- 400 a year: one design serves two carousels in each instrument, upright in one and upside down in the other.
- It sits on a 12 mm shaft end, 16.7 mm long, with a 4 × 4 × 10 key that stands 1.5 mm out of the shaft. An end screw with a 16 mm washer draws it on.
- First place: a sample plate hangs from it. The plate has a 20 mm centre hole, an 8 mm web and four slots for M5 × 16 screws on a 55 mm circle.
- Second place: a vial rack rests on it and lifts off by hand. Its 3 mm floor has a 20.25 mm centre hole and a hole for one M5 screw head at 27.5 mm radius, which drives it.
- There, an index disc on its other side is located by a 4 mm dowel at 27.5 mm radius, 135° from the key.
- Torque up to 2.4 N·m; tilting moment 5 N·m. The plate must run true at 156 mm radius.

Both places ask for the same thing: a flat face, a centring pilot and a keyed bore. So one piece has all the holes, and each place uses those it needs.

The flange is 70 mm across and 12 mm thick. It gives the 55 mm screw circle 5 mm of metal outside the threads, and a wide seat against tilting. The pilot is 19.94 mm across and 5 mm high, so it centres the plate closely and lets the rack lift off. Together they fill 17 mm of shaft, 0.3 mm more than its end, and the end screw pulls on the hub.

It is turned from aluminium, with pilot and bore in one chucking, because any offset between them shows at the samples. The keyway is broached right through. The key presses with 2.4 / 0.006 = 400 N on about 9 mm², or 44 MPa, which 6061-T6 bears.

CAD program (CadQuery, mm):

```python
"""Hub."""

import math
import cadquery as cq

LEAD = 0.5  # lead-in of bores and shaft ends
DOWEL_TIGHT = 3.98


def polar(r, angle):
    return r * math.cos(math.radians(angle)), r * math.sin(math.radians(angle))


STUB_D = 12
HUB_D, HUB_T, PILOT_D, PILOT_H, HUB_PCR = 70, 12, 20, 5, 27.5
DISC_DOWEL = polar(HUB_PCR, 135)
KEY_W = 4
KEYWAY = 7.8

HUB_L = HUB_T + PILOT_H

r = STUB_D / 2
part = (
    cq.Workplane("XZ")
    .polyline([
        (r + LEAD, 0),
        (HUB_D / 2 - LEAD, 0),
        (HUB_D / 2, LEAD),
        (HUB_D / 2, HUB_T - LEAD),
        (HUB_D / 2 - LEAD, HUB_T),
        (PILOT_D / 2 - 0.03, HUB_T),
        (PILOT_D / 2 - 0.03, HUB_L - LEAD),
        (PILOT_D / 2 - 0.03 - LEAD, HUB_L),
        (r, HUB_L),
        (r, LEAD),
    ])
    .close()
    .revolve(360, (0, 0, 0), (0, 1, 0))
)

screws = cq.Workplane("XY").polarArray(HUB_PCR, 0, 360, 4).circle(5 / 2).extrude(HUB_T)
dowel = cq.Workplane("XY").pushPoints([DISC_DOWEL]).circle(DOWEL_TIGHT / 2).extrude(HUB_T)
keyway = cq.Workplane("XY").box(KEYWAY, KEY_W, HUB_L, centered=(False, True, False))

result = part.cut(screws).cut(dowel).cut(keyway)
```
